In a welding robot's wrist this upright shaft passes the drive from a bevel gear to the tool's large gear. Heights count down from the bevel gears' common apex. The large gear has 79 teeth of module 1, 10 mm wide, from 74 to 84 down, and its axis is 48 mm away. Two ball bearings of 12 by 32 by 10 lie from 24 to 34 and from 46 to 56 down, with a loose spacer between them. They sit in an eccentric sleeve, which is turned to set the play between this shaft's teeth and the large gear. The bevel gear has a 10 mm bore, and its hub rests on the upper bearing. The shaft goes in from above through a 22 mm hole. It carries 6 N m at the peak, reversing, in grease. Gear play shows at the weld, and our shop can't grind teeth. 400 a year.

A 48 mm centre distance with 79 teeth of module 1 leaves 17 teeth for the pinion. I cut them on the shaft itself: with a 14.5 mm root there is no room for a separate gear on a strong shaft. They are 12 mm long, 1 mm over the mating gear at each end, and their 19 mm tips pass the 22 mm hole.

The tooth force is about 750 N, 28 mm below the lower bearing's middle. That bends the 12 mm journal with 21 N m, about 125 MPa, so I use 42CrMo4. A 14.4 mm neck, just under the root, lets the hob run out and bears on the inner ring alone.

The shaft is turned and hobbed and its teeth are hardened. As we can't grind teeth, the journals are ground true to them instead, and the pair is lapped. A 3 mm cross pin holds the bevel gear on the 10 mm end.

The model, in build123d:

```python
"""Pinion shaft."""

import math
from dataclasses import dataclass
from build123d import *

PITCH = {3: 0.5, 4: 0.7, 5: 0.8, 6: 1, 8: 1.25, 10: 1.5, 12: 1.75}
POINT = 140  # drill point
LEFT, RIGHT, BACK, FORE, DOWN, UP = (Vector(*v) for v in [(-1, 0, 0), (1, 0, 0), (0, -1, 0), (0, 1, 0), (0, 0, -1), (0, 0, 1)])
MODULE, SPUR_TEETH, BACKLASH = 1, (17, 79), 0.02  # as set with the eccentric, once the pair is lapped
PINION_X = MODULE * sum(SPUR_TEETH) / 2
INPUT_BEARING_X = 73.5
PINION_BEARING, PINION_BEARINGS_Z = (12, 32, 10), (-56, -34)  # 6201
ECCENTRIC = (40, 27, 2)
J6_GEAR_Z = (-84, -74)


def facing(at, out):
    return Plane(origin=at, x_dir=FORE if abs(out.X) > 0.9 else RIGHT, z_dir=out)


def outline(plane, corners):
    """A face through corners (u, v) or (u, v, radius)."""
    spots, turns = [Vector(*c[:2]) for c in corners], []
    for k, (corner, p) in enumerate(zip(corners, spots)):
        a, b = (spots[k - 1] - p).normalized(), (spots[(k + 1) % len(spots)] - p).normalized()
        half, r = math.radians(a.get_angle(b)) / 2, corner[2] if len(corner) > 2 else 0
        turns.append((p + a * (r / math.tan(half)), p + (a + b).normalized() * (r / math.sin(half) - r), p + b * (r / math.tan(half))) if r else (p,))
    edges = []
    for turn, after in zip(turns, turns[1:] + turns[:1]):
        edges += [Edge.make_three_point_arc(*turn)] if len(turn) > 1 else []
        edges += [Edge.make_line(turn[-1], after[0])] if (turn[-1] - after[0]).length > 1e-6 else []
    return plane * Face(Wire(edges))


def prism(face, way, length, edge=0):
    """A face drawn out along way, with the far edges rounded."""
    solid = Solid.extrude(face, way * length)
    return solid.fillet(edge, solid.faces().sort_by(Axis((0, 0, 0), way))[-1].edges()) if edge else solid


def turned(profile, at=(0, 0, 0), way=UP):
    """A profile of (diameter, height) or (diameter, height, corner radius), revolved."""
    return facing(at, way) * Solid.revolve(outline(Plane.XZ, [(p[0] / 2, *p[1:]) for p in profile]), 360, Axis.Z)


@dataclass
class Holes:
    """Holes of one kind: drill, tap (d is the thread), ream, or flat (a counterbore). `depth` is that of the full size."""
    name: str
    at: list
    out: Vector
    kind: str
    d: float
    depth: float
    over: float = 0

    @property
    def drill(self):
        return round(self.d - PITCH[self.d] + 0.01, 1) if self.kind == "tap" else round(self.d - 0.2, 1) if self.kind == "ream" else self.d

    @property
    def drilled(self):
        return self.depth + (2 * PITCH[self.d] if self.kind == "tap" else 1 if self.kind == "ream" else 0)

    @property
    def tip(self):
        return self.drilled + (0 if self.kind == "flat" else self.drill / 2 / math.tan(math.radians(POINT / 2)))

    def solids(self):
        step = [(self.drill, -self.depth), (self.d, -self.depth)] if self.drill < self.d else []
        return [turned([(0, -self.tip), (self.drill, -self.drilled), *step, (self.d, self.over), (0, self.over)], p, self.out) for p in self.at]


def machine(cuts):
    """Takes the features off the piece that is being built."""
    for cut in cuts:
        add(cut.solids(), mode=Mode.SUBTRACT, clean=False)


ECCENTRIC_Z = (PINION_BEARINGS_Z[0] - ECCENTRIC[2], PINION_BEARINGS_Z[1] + PINION_BEARING[2])
BEVEL_BORE = 10
SHOULDER = 14.4
BEVEL_BACKS = (INPUT_BEARING_X - PINION_X, -ECCENTRIC_Z[1])  # from the apex to the end of each hub
BEVEL_PIN, BEVEL_PIN_AT = (3, 16), 3.5  # a spring pin through each hub, so far from its end


def flank(teeth, radius, module=MODULE, backlash=BACKLASH):
    """Half the angle that an involute tooth takes up at a radius; each of the two gears gives half the backlash."""
    pitch, involute = module * teeth / 2, lambda a: math.tan(a) - a
    base = pitch * math.cos(math.radians(20))
    return (math.pi * module / 2 - backlash / 2) / (2 * pitch) + involute(math.radians(20)) - involute(math.acos(min(base / radius, 1)))


def tooth_gaps(teeth, z0, z1):
    """What the hob takes out of a blank."""
    pitch = MODULE * teeth / 2
    root, low, tip = pitch - 1.25 * MODULE, max(pitch * math.cos(math.radians(20)), pitch - MODULE), pitch + MODULE
    radii = (root, low, (low + pitch) / 2, pitch, (pitch + tip) / 2, tip + 0.05)
    wall = [[Vector(r, 0, z0).rotate(Axis.Z, hand * math.degrees(math.pi / teeth - flank(teeth, r))) for r in radii] for hand in (-1, 1)]
    gap = Face(Wire([*[edge for w in wall for edge in (Edge.make_line(*w[:2]), Edge.make_three_point_arc(*w[1:4]), Edge.make_three_point_arc(*w[3:]))],
                     Edge.make_line(wall[0][0], wall[1][0]), Edge.make_three_point_arc(wall[0][-1], (tip + 0.3, 0, z0), wall[1][-1])]))
    return [prism(gap, UP, z1 - z0).rotate(Axis.Z, 360 * (k + 0.5) / teeth) for k in range(teeth)]


PINION_Z, PINION_JOURNAL = (J6_GEAR_Z[0] - 1, J6_GEAR_Z[1] + 1), PINION_BEARING[0] + 0.01
PINION_PROFILE = [
    (0, PINION_Z[0]), (MODULE * (SPUR_TEETH[0] + 2), PINION_Z[0]), (MODULE * (SPUR_TEETH[0] + 2), PINION_Z[1]), (SHOULDER, PINION_Z[1]), (SHOULDER, PINION_BEARINGS_Z[0]),
    (PINION_JOURNAL, PINION_BEARINGS_Z[0]), (PINION_JOURNAL, -BEVEL_BACKS[1] - 1), (PINION_BEARING[0] - 1, -BEVEL_BACKS[1] - 0.3), (BEVEL_BORE - 0.02, -BEVEL_BACKS[1] - 0.3),
    (BEVEL_BORE - 0.02, -10.5), (BEVEL_BORE - 1, -10), (0, -10)]
PINION_CUTS = [Holes("cross pin", [(0, BEVEL_BORE / 2, BEVEL_PIN_AT - BEVEL_BACKS[1])], FORE, "drill", BEVEL_PIN[0], BEVEL_BORE + 0.5)]

with BuildPart() as shaft:
    add(turned(PINION_PROFILE))
    add(tooth_gaps(SPUR_TEETH[0], *PINION_Z), mode=Mode.SUBTRACT)
    machine(PINION_CUTS)

result = shaft.part
```
